In our punch press two tools can turn in the lower turret. A belt pulley below the turret drives them through a shaft up the middle of the turret's fixed post to a central gear. Please design that shaft; we need 120 a year.

Heights are from the frame's floor face, in mm:

- pulley, bore 35: 5 to 34
- ball bearings 35 × 62 × 14: 36 to 50, and 204 to 218
- gear with its hub, bore 35: 218 to 241

Between the bearings the post's bore is 52. A brush plate lies at 248, and nothing may touch it.

Pulley and gear have keyways for 10 × 8 keys, 18 long. The motor's 240 Nm peak is shared with the upper turret, so count on 120 Nm here, in both directions, at up to 100 rpm. The shaft must not shift along its axis, or the gear leaves its mesh. The bearings are sealed.

Everything on this shaft has a 35 bore, so it has two seats of 35 with a thicker middle of 42 between them. The bearings sit against the ends of that middle part, at 50 and 204, and it clears the post's bore by 5 all round.

A circlip under the lower bearing and one above the gear, at 241, hold the stack. The gear's hub bears on the upper bearing, so no spacer is needed. The shaft ends at 244.5, which is 3.5 below the brush plate.

Each end has a keyway 10 wide, 5 deep and 18 long, both on the same side. The 30 left under a keyway sees 16 × 120 000/(π × 30³) = 23 N/mm² in torsion, so C45 does without hardening. The shaft is turned, keyed, and ground on its seats to 35.015, a light press fit that leaves bearings and gear no play.

The part in build123d (millimetres):

```python
"""Lower index shaft."""

from math import acos, sin, tan
from build123d import *

SEAT = 0.015
THROAT_FLOOR = 600
THROAT_ROOF = 1465
DIE_LINE = 870
TURRET_T = 95
TURRET_GAP = 22
LOWER_TOP, UPPER_BOTTOM, GEAR_POCKET = DIE_LINE - 50, DIE_LINE + TURRET_GAP, 28
REACHES = (LOWER_TOP - TURRET_T - THROAT_FLOOR, THROAT_ROOF - UPPER_BOTTOM - TURRET_T)  # frame to disc: lower, upper
WEBS = (TURRET_T, TURRET_T - GEAR_POCKET)  # disc under the index gears
INDEX_BEARING = (35, 62, 14)
PULLEY_Z = 5
PULLEY_W = 29
INDEX_FACE = (3, 21)
SHAFT_D = 35
KEY_W = 10
KEY_SEAT = 12.5
KEY_TOP = 20.8
INDEX_KEY_L = 18
CIRCLIPS = {25: (23.9, 1.2, 3), 35: (33, 1.5, 3.9)}  # DIN 471 by shaft: groove, thickness, width
ADD = Mode.ADD
CUT = Mode.SUBTRACT


def both(half):
    return (-half, half)


def grid(us, vs):
    return [(u, v) for u in us for v in vs]


def oblong(us, vs, r=0):
    return [(us[0], vs[0], r), (us[1], vs[0], r), (us[1], vs[1], r), (us[0], vs[1], r)]


def outline(points):
    """The face inside the corners (u, v) or (u, v, radius)."""
    corners, runs = [Vector(p[0], p[1]) for p in points], []
    for k, corner in enumerate(corners):
        r = points[k][2] if len(points[k]) > 2 else 0
        if not r:
            runs.append([corner])
            continue
        back, on = (corners[k - 1] - corner).normalized(), (corners[(k + 1) % len(corners)] - corner).normalized()
        half = acos(back.dot(on)) / 2
        runs.append([corner + back * (r / tan(half)), corner + (back + on).normalized() * (r / sin(half) - r), corner + on * (r / tan(half))])
    edges = []
    for run, following in zip(runs, runs[1:] + runs[:1]):
        if len(run) == 3:
            edges.append(Edge.make_three_point_arc(*run))
        if (following[0] - run[-1]).length > 1e-6:
            edges.append(Edge.make_line(run[-1], following[0]))
    return Face(Wire(edges))


def extent(axis, span):
    low, high = sorted(span)
    return {"x": Plane.YZ.offset(low), "y": Plane.XZ.offset(-high), "z": Plane.XY.offset(low)}[axis], high - low


def prism(axis, span, shape, mode=ADD, spots=((0, 0),)):
    """Extrudes a face, or the outline through a list of corners, at each spot."""
    plane, amount = extent(axis, span)
    with BuildSketch(plane) as section:
        with Locations(*spots):
            add(outline(shape) if isinstance(shape, list) else shape)
    extrude(section.sketch, amount, dir=plane.z_dir, mode=mode)


def turned(profile, mode=ADD):
    """Revolves corners (radius, z) about z."""
    with BuildSketch(Plane.XZ) as section:
        add(outline(profile))
    revolve(section.sketch, Axis.Z, mode=mode)


def stepped(start, steps, hole=0, lead=0.5):
    """A shaft or sleeve along z from start, by steps (diameter, up to z, radius in the shoulder there if any), with a lead-in at each end."""
    profile, z, root = [], start, []
    for (d, to, *radius), (following, *_) in zip(steps, [*steps[1:], [0]]):
        profile += [(d / 2, z, *root), (d / 2, to, *radius * (following > d))]
        z, root = to, radius * (following < d)
    inside = [(hole / 2, z), (hole / 2, start)]
    if lead:
        (r0, z0), (r1, z1) = profile[0], profile[-1]
        profile = [(r0 - lead, z0), (r0, z0 + lead), *profile[1:-1], (r1, z1 - lead), (r1 - lead, z1)]
    if lead and hole:
        inside = [(hole / 2 + lead, z), (hole / 2, z - lead), (hole / 2, start + lead), (hole / 2 + lead, start)]
    turned(profile + inside)


def key_shape(wide, long):
    """DIN 6885 A."""
    return oblong(both(wide / 2), both(long / 2), wide / 2)


def circlip_groove(d, z, toward):
    """DIN 471, from the face at z that the clip holds."""
    groove, thick, _ = CIRCLIPS[d]
    turned(oblong((groove / 2, d), sorted((z, z + toward * (thick + 0.1)))), CUT)


TIPS = [reach + web for reach, web in zip(REACHES, WEBS)]
CLIP_END = INDEX_FACE[1] + 3.5
TUNNEL_H = 36
INDEX_KEY_ZS = [(PULLEY_Z + PULLEY_W / 2, tip + 10) for tip in TIPS]
level = 0

tip = TIPS[level]
with BuildPart() as shaft:
    stepped(PULLEY_Z, [(SHAFT_D + SEAT, TUNNEL_H + INDEX_BEARING[2]), (42, tip - 16), (SHAFT_D + SEAT, tip + CLIP_END)], lead=0.5)
    circlip_groove(SHAFT_D, 36, -1)
    circlip_groove(SHAFT_D, tip + INDEX_FACE[1], 1)
    prism("y", (KEY_SEAT, KEY_TOP), key_shape(KEY_W, INDEX_KEY_L), CUT, grid([0], INDEX_KEY_ZS[level]))

result = shaft.part
```
